The front of a patrol robot's tower keeps rain off the electronics and lets a lidar look out. 100 a year.

Datum: on the ground at the robot's middle; y runs to the rear, z up, in mm.
- Outer shape, which the roof follows 1.5 further out: a facet 136 wide through y -459 at z 505, leaning back 24°. On each side a cheek runs back at 29° to the fore-and-aft line.
- Side skins: at x ±208 up to a ledge at z 910, then at ±152. The ledge's fold is rounded.
- Roof seam: z 998.
- Deck: flat at z 505, ramping up behind y -340 to z 540 at y -60. M5 screws come from below at x ±40, y -437.
- Lidar: axis at y -280, beams at z 746, fan 10° up and down; it should see 110° to each side. A dark acrylic window, from z 719 to 773 and out to x ±152, is bonded behind its opening and keeps the rain out.
- On the centreline: a 22 mm call button at z 905, a 6 mm microphone at 930, a loudspeaker 54 x 28 at 957.
- A person may push with 200 N.

Facet and both cheeks come from one 2 mm blank of 5052, laser-cut and folded by 59° on each side. That saves two long welded seams on the face that everyone sees, and this alloy takes the 2 mm bend radius. A foot folded back under the facet holds two M5 clinch nuts for the deck's screws. The cheeks stop 0.2 mm above the deck, so that the foot bears and they don't.

The facet stands 72 mm ahead of the lidar's axis, where the fan is 72 x tan 10° = 12.7 mm up and down. The slot is 30 mm high, so straight ahead all of it passes. The slot runs round both folds to x ±140. There it is 152 mm from the axis. On the cheeks it lies 4 mm lower than on the facet, and reaches 11 mm above the beams and 19 mm below, so it passes only about 4° up and 7° down, which I accept to keep the opening small. Because it crosses the folds, bridges must hold the blank together while it is bent.

The loudspeaker speaks through 21 holes of 3 mm. Each cheek's corner is cut off at 45° by the ledge, to clear the side skin's round fold.

The model, in FreeCAD:

```python
"""Front skin."""

import FreeCAD as App
import Part
from FreeCAD import Vector
from math import cos, degrees, radians, sin, tan

SKIN, SKIN_R = 2, 2  # aluminium bodywork and its inside bend radius
CLINCH = {3: (4.2, 6.3, 1.5), 4: (5.4, 7.9, 2), 5: (6.4, 8.7, 2), 6: (8.7, 11, 4)}  # self-clinching nuts: hole, body, height
DECK_FLANK = 340
DECK_HIGH, DECK_LOW, RAMP_Y = 540, 505, -60
FRONT_HALF, FRONT_FOOT, RAKE, CHEEK_ANGLE = 68, -459, 24, 29
FLANK_X = 208
CHEST_X = 152
LEDGE_Z = 910
SEAM_Z = 999
SEAM_GAP = 2
SLOT_Z = 746
SLOT_H = 30
SLOT_X = 140
BUTTON_Z, MIC_Z, BUTTON_HOLE = 905, 930, 22.3
VOICE_Z = 957
VOICE_HOLE = 3
VOICE_PITCH = 6
VOICE_GRID = (7, 3)
X, Y, Z = Vector(1, 0, 0), Vector(0, 1, 0), Vector(0, 0, 1)
SIDES = (1, -1)  # left, right


def holes(d, places, depth=12, above=4):
    """Holes down the z of each place."""
    drill = Part.makeCylinder(d / 2, depth + above, Vector(0, 0, -depth))
    return [drill.transformed(p.toMatrix()) for p in places]


def polygon(points):
    return Part.Face(Part.makePolygon(points + points[:1]))


def plane(point, normal):
    """A plane, as its point and its unit normal."""
    return Vector(point), Vector(normal).normalize()


def offset(face, distance):
    return face[0] + face[1] * distance, face[1]


def level(z):
    return plane((0, 0, z), Z)


def inside(point, normal, t=SKIN):
    """The inner face of a sheet whose outer face passes through the point."""
    return offset(plane(point, normal), -t)


def handed(face, side):
    point, normal = face
    return face if side > 0 else plane((-point.x, point.y, point.z), (-normal.x, normal.y, normal.z))


def corner(*three):
    a, b, c = (normal for point, normal in three)
    da, db, dc = (normal.dot(point) for point, normal in three)
    return (b.cross(c) * da + c.cross(a) * db + a.cross(b) * dc) * (1 / a.dot(b.cross(c)))


def folded(t, r, *facets):
    """A folded sheet. Each facet is its inner face, then the planes that bound it, in order. The first stays flat; each
    other is folded inwards from it, with inside radius r."""
    faces = [f[0] for f in facets]
    rims = []
    for face, *bounds in facets:
        points = [corner(face, bounds[i - 1], b) for i, b in enumerate(bounds)]
        runs = list(zip(points, points[1:] + points[:1]))
        sense = 1 if sum(a.cross(b).dot(face[1]) for a, b in runs) > 0 else -1
        rims.append([plane(a, face[1].cross(b - a) * sense) for a, b in runs])

    def edge(k, j):
        return facets[k][1:].index(faces[j])

    normal = faces[0][1]
    flanges = range(1, len(facets))
    for k in flanges:
        setback = r * tan(normal.getAngle(faces[k][1]) / 2)
        for a, b in ((k, 0), (0, k)):
            rims[a][edge(a, b)] = offset(rims[a][edge(a, b)], setback)
    outlines = [[corner(face, rim[i - 1], cut) for i, cut in enumerate(rim)] for face, rim in zip(faces, rims)]
    solids = [polygon(points).extrude(face[1] * t) for face, points in zip(faces, outlines)]
    for k in flanges:
        way, start = normal.cross(faces[k][1]).normalize(), outlines[0][edge(0, k)]
        spans = [sorted((outlines[a][(edge(a, b) + i) % len(outlines[a])] - start).dot(way) for i in (0, 1)) for a, b in ((k, 0), (0, k))]
        a, b = start + way * max(s[0] for s in spans), start + way * min(s[1] for s in spans)
        section = polygon([a, b, b + normal * t, a + normal * t])
        solids.append(section.revolve(a - normal * r, way, degrees(normal.getAngle(faces[k][1]))))
    return solids[0].multiFuse(solids[1:], 1e-5).removeSplitter()


RAMP_NORMAL = Vector(0, DECK_LOW - DECK_HIGH, RAMP_Y + DECK_FLANK)
LOW, RAMP = inside((0, 0, DECK_LOW), Z), inside((0, RAMP_Y, DECK_HIGH), RAMP_NORMAL)
TOWER_SCREWS = [App.Placement(Vector(s * 40, FRONT_FOOT + 22, DECK_LOW - SKIN), App.Rotation(X, 180)) for s in SIDES]
RISE = Vector(0, sin(radians(RAKE)), cos(radians(RAKE)))


def raked(a, b, t=SKIN):
    """The sheet through two places (x, depth) that leans back with the front."""
    return inside((a[0], FRONT_FOOT + a[1], DECK_LOW), Vector(b[0] - a[0], b[1] - a[1], 0).cross(RISE), t)


def cheek_depth(x):
    return (x - FRONT_HALF) / tan(radians(CHEEK_ANGLE))


def on_front(z):
    """The place on the middle of the front's outer face at height z."""
    return App.Placement(Vector(0, FRONT_FOOT + (z - DECK_LOW) * tan(radians(RAKE)), z), App.Rotation(X, 90 - RAKE))


FRONT = raked((0, 0), (FRONT_HALF, 0))
CHEEK = {s: handed(raked((FRONT_HALF, 0), (FLANK_X, cheek_depth(FLANK_X))), s) for s in SIDES}
FLANK = {s: inside((s * FLANK_X, 0, 0), X * s) for s in SIDES}
CHEST = {s: inside((s * CHEST_X, 0, 0), X * s) for s in SIDES}
LEDGE = inside((0, 0, LEDGE_Z), Z)
SEAM = level(SEAM_Z - SEAM_GAP / 2)
ON_LOW, ON_RAMP = (offset(face, SKIN + 0.2) for face in (LOW, RAMP))
CALL_BUTTON, MICROPHONE, VOICE = (on_front(z) for z in (BUTTON_Z, MIC_Z, VOICE_Z))


def lidar_slot(lift):
    """The slot through the front facet, both folds and the cheeks, square to each."""
    middle = on_front(SLOT_Z)
    half = SLOT_H / 2 / RISE.z
    reach = FRONT_HALF + 4
    cuts = [Part.makeBox(2 * reach, 2 * half, 9, Vector(-reach, -half, -7)).transformed(middle.toMatrix())]
    for s in SIDES:
        face = offset(CHEEK[s], lift)
        ends = [plane(middle.Base + RISE * (k * half), RISE) for k in SIDES]
        root, knee = ([corner(face, offset(FRONT, lift - depth), end) for end in ends] for depth in (1, 10))
        points = [knee[0], *root, knee[1], *[corner(face, plane((s * SLOT_X, 0, 0), X), level(p.z)) for p in knee[::-1]]]
        cuts.append(polygon([p + face[1] * 2 for p in points]).extrude(face[1] * -6))
    return cuts


foot, lip = inside((0, 0, DECK_LOW), -Z), plane((0, FRONT_FOOT + 32, 0), Y)
cheeks = [(CHEEK[s], FRONT, ON_LOW, ON_RAMP, FLANK[s], plane((s * FLANK_X, 0, LEDGE_Z - 6), (s, 0, 1)), LEDGE, CHEST[s], SEAM) for s in SIDES]
skin = folded(SKIN, SKIN_R, (FRONT, CHEEK[1], SEAM, CHEEK[-1], foot), *cheeks, (foot, FRONT, plane((FRONT_HALF - 6, 0, 0), X), lip, plane((6 - FRONT_HALF, 0, 0), X)))
for cutter in lidar_slot(SKIN):
    skin = skin.cut(cutter)

columns, rows = VOICE_GRID
voice_places = [
    VOICE * App.Placement(Vector((i - (columns - 1) / 2) * VOICE_PITCH, (j - (rows - 1) / 2) * VOICE_PITCH, 0), App.Rotation())
    for i in range(columns)
    for j in range(rows)
]
drills = holes(BUTTON_HOLE, [CALL_BUTTON])
drills += holes(6, [MICROPHONE])
drills += holes(VOICE_HOLE, voice_places)
drills += holes(CLINCH[5][0], TOWER_SCREWS, 6)

result = skin.cut(drills).removeSplitter()
Part.show(result)
```
